- Needed: 100 a year. Two of them, turned half round to each other, ring the open top of a robot's electronics tub and keep rain out under a lifting deck.
- Datum: centre of the ring, on the 4 mm chassis plate it stands on; mm.
- A wiper lip under the deck runs round the outside. Its free edge lies at x ±429.4, y ±251.4 and must be pressed out by 0.6. It touches at z 4 to 6, and rises 50 with the deck.
- The lowered deck's underside is at z 77.
- Inside stand guide feet of 46 diameter at (±404, ±110).
- Scanner heads of 100 diameter stand at (445, 268) and (-445, -268), outside the deck's edge.
- Cross walls carry the plate at x ±385. A suspension stop pushes it up with 800 N at (-263, 231).

The lip needs a smooth, continuous wall, and the plate needs stiffening near the stop. A strip of 2 mm 5052, laser-cut and bent, does both once it is welded down.

The outer faces stand at x 430 and y 252, which gives the lip its 0.6 of squeeze. At 67 high the wall reaches 11 mm above the raised lip and stays 10 below the lowered deck. Its inner face passes the guide feet by 1 mm.

One corner is cut back by 75 x 75 to leave room for a scanner and the deck's edge. The strip therefore has one square bend and two of 45°, all with a 4 mm inner radius. Ending each strip part-way along the short sides makes both halves the same piece, with 0.2 mm at each seam for the weld.

Between the cross walls the stop gives 800 x 122 x 648 / 770 = 82 N m. The wall alone would take it at 55 MPa.

CAD program (OpenSCAD, mm):

```openscad
// Coaming.

$fn = 96;

TOP_T = 4;
BAND_TOP = 468;
TOP_Z = BAND_TOP + TOP_T;
CORE_X = 429;
CORE_Y = 251;
CORE_CUT = 75;
CORE_T = 2;
COAMING_TOP = 539;

// Heading of a segment, and the unit normal on its left.
function heading(a, b) = atan2(b[1] - a[1], b[0] - a[0]);
function normal(h) = [-sin(h), cos(h)];

// Arc around a clockwise bend at p, between headings h0 and h1;
// r is the radius of the middle line, side the distance to its left.
function bend(p, h0, h1, r, side) =
    let (
        n0 = normal(h0),
        n1 = normal(h1),
        centre = p - r * (n0 + n1) / (1 + n0 * n1),
        steps = max(1, round($fn * abs(h1 - h0) / 360))
    )
    [for (i = [0 : steps]) centre + (r + side) * normal(h0 + (h1 - h0) * i / steps)];

// One face of the sheet, from end to end.
function face(points, r, side) =
    let (n = len(points) - 1)
    concat(
        [points[0] + side * normal(heading(points[0], points[1]))],
        [for (i = [1 : n - 1])
            each bend(points[i], heading(points[i - 1], points[i]),
                      heading(points[i], points[i + 1]), r, side)],
        [points[n] + side * normal(heading(points[n - 1], points[n]))]
    );

// Section of a bent sheet, from its middle line (clockwise) and the inner radius.
module bent(points, thickness, radius) {
    r = radius + thickness / 2;
    inner = face(points, r, -thickness / 2);
    polygon(concat(
        face(points, r, thickness / 2),
        [for (i = [len(inner) - 1 : -1 : 0]) inner[i]]
    ));
}

// One half of the black wall under the deck; its corner is cut back for a scanner.
function core_path(out) =
    let (x = CORE_X + out, y = CORE_Y + out, cut = CORE_CUT + out * (2 - sqrt(2)))
    [[-x, y - 50], [-x, y], [x - cut, y], [x, y - cut], [x, 50.2 - y]];

out = 0;
height = COAMING_TOP - TOP_Z;

linear_extrude(height)
    bent(core_path(out), CORE_T, 4);
```
